Design the block in which a fitter punches eight cores, 22 to 26 AWG, with a 110 tool. Datum: middle of the jack's face, lower edge; y rearward, z up.

Eight forks, 0.4 thick across x, 2.9 wide (3.25 over barbs) and 13.4 long, hang from the board at z 13, at x ±6.2, y 14.3, 18.3, 22.3 and 26.3. A 5 mm cable runs between the rows.

Ahead, the housing ends at y 11.6; its floor, top z 1.1 at that end and 1.17 at y 5.05, has windows 1.8 wide at x ±5.2, y 2.8 to 5.05. Springs and carrier, 9.2 wide, reach back to y 21.5 and down to z 6.5; the carrier's gate stub, 1.2 x 0.8, points rearward at z 13.

The rear cover has a recess 16 wide to y 28.7, and a ledge and jaw 7.3 wide, z 3.5 to 8.9, from y 26.7.

Two wire caps centre on y 16.3 and 24.3; nibs 1.6 wide reach x ±4.25 at z 0.5. V-0; 2,000,000 yearly.

This part takes hammer blows and carries snap clips, so it is moulded in PC V0. The core forms the board side, the cavity the towers.

Each row has five towers with four slots between them. A slot opens 1.7 wide and narrows to 0.75 at its floor, which grips the insulation. A step level with the floors backs the tool's knife.

The fork pockets have round ends 1.1 wide that centre the blade, and flanks that close to 0.5 at the tips, leaving the tines room to spread along the row. The flanks lean 3 degrees because core and cavity shut there.

Two clips reach through the nose and drop 0.6 into its windows. They are 6.6 long and taper from 1.4 thick at the root to 1.1, so the strain is at most 1.5 × 1.4 × 0.62/6.6² = 3.0%.

The middle is open to the board for the springs, with a notch for the gate stub. Recesses in the towers' inner faces catch the caps' nibs, and a shelf at z 8.9 sits on the cover's ledge.

CAD program (FreeCAD, mm):

```python
"""IDC block."""

import FreeCAD as App
import Part
from FreeCAD import Vector
from math import radians, tan

WALL, EDGE_R, PLAY, DRAFT = 1.1, 0.3, 0.1, 0.6
LEAN = tan(radians(DRAFT))
SHUT_OFF = 3  # the draft where a mould's core shuts on its cavity
BODY_W = 18
NOSE_L = 11.6
ROOF_END = 28
PLUG_Z = 4.05
CATCH_Y, PLUG_ROOM = 2.4, 6.4
STOP_Y = CATCH_Y + PLUG_ROOM
CORNER_X = 5.2
BARB_LAND = 0.6
COVER_T = 1.7
COVER_Z = 7.8
COVER_Y = ROOF_END + PLAY
COVER_END = COVER_Y + COVER_T
BOARD_Z = 13
BLOCK_Y, BLOCK_END = NOSE_L, ROOF_END - PLAY
BAND_W, BAND_END, BAND_Z, BAND_TOP, FLARE_TOP = 18.6, 28.6, 3.7, 6.1, 7.4
TOWER_H, TOWER_L, TOWER_OUT, TOWER_IN = 6, 16.5, 8.1, 4
TIP_Z = BAND_Z - TOWER_H
ROW_X, ROW_Y, IDC_PITCH = 6.2, 20.3, 4
IDC_Y = [ROW_Y + (slot - 1.5) * IDC_PITCH for slot in range(4)]
IDC_AT = [(side * ROW_X, y) for side in (-1, 1) for y in IDC_Y]
WIRE_SLOT, WIRE_FLOOR, MOUTH_W, MOUTH_H = 0.75, 2.9, 1.7, 1.2
BED_T, TUB_W, HEEL_W, ANVIL_X = 1.4, 9.3, 15.8, 8.4
SHELF_Y, SHELF_Z = 26.2, COVER_Z + WALL
POCKET_W, POCKET_L, SLIT_W = 1.1, 3.2, 0.5
CLIP_W, CLIP_T, CLIP_Z, CLIP_Y, CLIP_L, CLIP_BARB = 1.7, 1.1, 1.25, 5, 2.1, 0.7
RECESS_W, RECESS_L, RECESS_Z = 1.2, 2.3, 0.1
FORK_L = 13.4
LEG_Y = (18, 20.2)
CARRIER_END = LEG_Y[1] + 1.3
CARRIER_GATE_W = 1.2
CARRIER_GATE_H = 0.8
STUB_ROOM = 0.2


def both(u):
    return (-u, u)


def blocks(z, width, low, high, height, taper=0, at=(0,)):
    """Blocks of one width from low to high, centred on each place, that narrow upwards or downwards from a level."""
    rise = abs(height)
    shrink = rise * tan(radians(taper))
    w, l = width / 2, (high - low) / 2
    turn = App.Rotation(Vector(1, 0, 0), 90 if height > 0 else -90)
    solids = []
    for x in at:
        solid = Part.makeWedge(-w, 0, -l, shrink - l, shrink - w, w, rise, l, l - shrink, w - shrink)
        solid.Placement = App.Placement(Vector(x, (low + high) / 2, z), turn)
        solids.append(solid)
    return solids


def rectangle(z, width, low, high):
    w = width / 2
    corners = [Vector(-w, low, z), Vector(w, low, z), Vector(w, high, z), Vector(-w, high, z)]
    return Part.makePolygon(corners + corners[:1])


def prism(corners, along):
    return Part.Face(Part.makePolygon(corners + corners[:1])).extrude(along)


def mirrored(right):
    """The corners of a symmetric outline, from those of its right half."""
    return right + [(-x, *rest) for x, *rest in reversed(right)]


def round_ended(z, length, width):
    """The outline of a slot along y, at a level."""
    r, s = width / 2, (length - width) / 2
    a, b, c, d = Vector(r, -s, z), Vector(r, s, z), Vector(-r, s, z), Vector(-r, -s, z)
    curves = [
        Part.LineSegment(a, b),
        Part.Arc(b, Vector(0, s + r, z), c),
        Part.LineSegment(c, d),
        Part.Arc(d, Vector(0, -s - r, z), a),
    ]
    return Part.Wire([curve.toShape() for curve in curves])


def fork_pockets():
    # Pockets whose round ends centre the forks; across the wire slots their flanks close to slits in which the tines can spread
    end = BOARD_Z - FORK_L - EDGE_R
    wedge = mirrored([(SLIT_W / 2, end), (SLIT_W / 2 + (BOARD_Z - end) * tan(radians(SHUT_OFF)), BOARD_Z)])
    shrink = 2 * (BOARD_Z - end) * LEAN
    top = round_ended(BOARD_Z, POCKET_L, POCKET_W)
    bottom = round_ended(end, POCKET_L - shrink, POCKET_W - shrink)
    flanks = prism([Vector(x, -POCKET_L, z) for x, z in wedge], Vector(0, 2 * POCKET_L, 0))
    pocket = flanks.common(Part.makeLoft([bottom, top], True, True))
    return [pocket.translated(Vector(x, y, 0)) for x, y in IDC_AT]


def nib_recesses():
    # Recesses in the towers' inner faces, on whose floors the caps' nibs catch
    spread = 2 * (BOARD_Z - PLUG_Z) * LEAN
    recesses = []
    for y in both(IDC_PITCH):
        middle = ROW_Y + y
        reach = (RECESS_L + spread) / 2
        recesses += blocks(
            BOARD_Z, RECESS_W + spread, middle - reach, middle + reach, PLUG_Z - BOARD_Z, DRAFT, both(TOWER_IN)
        )
        reach = RECESS_L / 2
        recesses += blocks(
            PLUG_Z, RECESS_W, middle - reach, middle + reach, RECESS_Z - PLUG_Z, SHUT_OFF, both(TOWER_IN)
        )
    return recesses


def ledge_room():
    # Room under the block's shelf, at the rear end of the cable channel
    return blocks(PLUG_Z, 2 * TOWER_IN, SHELF_Y, COVER_END, SHELF_Z - PLUG_Z, SHUT_OFF)


throat = TIP_Z + MOUTH_H
slot = mirrored([(WIRE_SLOT / 2, WIRE_FLOOR), (WIRE_SLOT / 2 + (WIRE_FLOOR - throat) * LEAN, throat), (MOUTH_W / 2, TIP_Z)])

# Band, flare and body, whose heel reaches into the rear cover
band = rectangle(BAND_TOP, BAND_W, BLOCK_Y, BAND_END)
waist = rectangle(FLARE_TOP, BODY_W, BLOCK_Y + PLAY, BLOCK_END)
block = Part.makeLoft([band, waist], True, True)
block = block.fuse(blocks(BAND_TOP, BAND_W, BLOCK_Y, BAND_END, BAND_Z - BAND_TOP))
block = block.fuse(blocks(FLARE_TOP, BODY_W, BLOCK_Y + PLAY, BLOCK_END, BOARD_Z - FLARE_TOP, DRAFT))
block = block.fuse(blocks(BAND_TOP, HEEL_W, SHELF_Y, BAND_END, BOARD_Z - BAND_TOP, DRAFT))

# Two rows of towers, each with four wire slots and their funnels
tower_ends = (ROW_Y - TOWER_L / 2, ROW_Y + TOWER_L / 2)
block = block.fuse(
    blocks(BAND_Z, TOWER_OUT - TOWER_IN, *tower_ends, -TOWER_H, DRAFT, both((TOWER_OUT + TOWER_IN) / 2))
)
# a step level with the slots' floors is the anvil for the tool's knife
block = block.fuse(
    blocks(BAND_Z, ANVIL_X - ROW_X, *tower_ends, WIRE_FLOOR - BAND_Z, DRAFT, both((ANVIL_X + ROW_X) / 2))
)
for y in IDC_Y:
    block = block.cut(prism([Vector(-ANVIL_X, y + u, z) for u, z in slot], Vector(2 * ANVIL_X, 0, 0)))

# Cable bed and shelf
block = block.cut(blocks(PLUG_Z, 2 * TOWER_IN, BLOCK_Y, BAND_END, BAND_Z - PLUG_Z)).cut(ledge_room())

# A wall shuts the cable channel off from the plug's room; its two clips snap into the nose's floor
block = block.fuse(blocks(PLUG_Z, 2 * CORNER_X + CLIP_W, BLOCK_Y, BLOCK_Y + WALL, CLIP_Z - PLUG_Z))
tip, barb, top = CLIP_Y - CLIP_L, CLIP_Z - CLIP_BARB, CLIP_Z + CLIP_T
clip = [(BLOCK_Y, CLIP_Z), (CLIP_Y, CLIP_Z), (CLIP_Y, barb), (CLIP_Y - BARB_LAND, barb), (tip, CLIP_Z + PLAY),
        (tip, top - EDGE_R), (CLIP_Y, top), (BLOCK_Y, top + EDGE_R)]
for x in both(CORNER_X):
    block = block.fuse(prism([Vector(x - CLIP_W / 2, y, z) for y, z in clip], Vector(CLIP_W, 0, 0)))

# Open to the board: the room for carrier and springs, coring, and the forks' pockets
seat = CARRIER_END + PLAY / 2
for low, high in ((STOP_Y, seat), (seat + WALL, SHELF_Y - WALL)):
    block = block.cut(blocks(BOARD_Z, TUB_W, low, high, PLUG_Z + BED_T - BOARD_Z, DRAFT))
block = block.cut(blocks(BOARD_Z, TUB_W, SHELF_Y - 2 * WALL, BAND_END - WALL, SHELF_Z + WALL - BOARD_Z))
block = block.cut(nib_recesses())
block = block.cut(fork_pockets())

# A notch in the wall behind the carrier clears the stub of its gate
block = block.cut(
    blocks(BOARD_Z, CARRIER_GATE_W + 2 * STUB_ROOM, CARRIER_END, seat + WALL + PLAY, -CARRIER_GATE_H - STUB_ROOM)
)

result = block.removeSplitter()
Part.show(result)
```
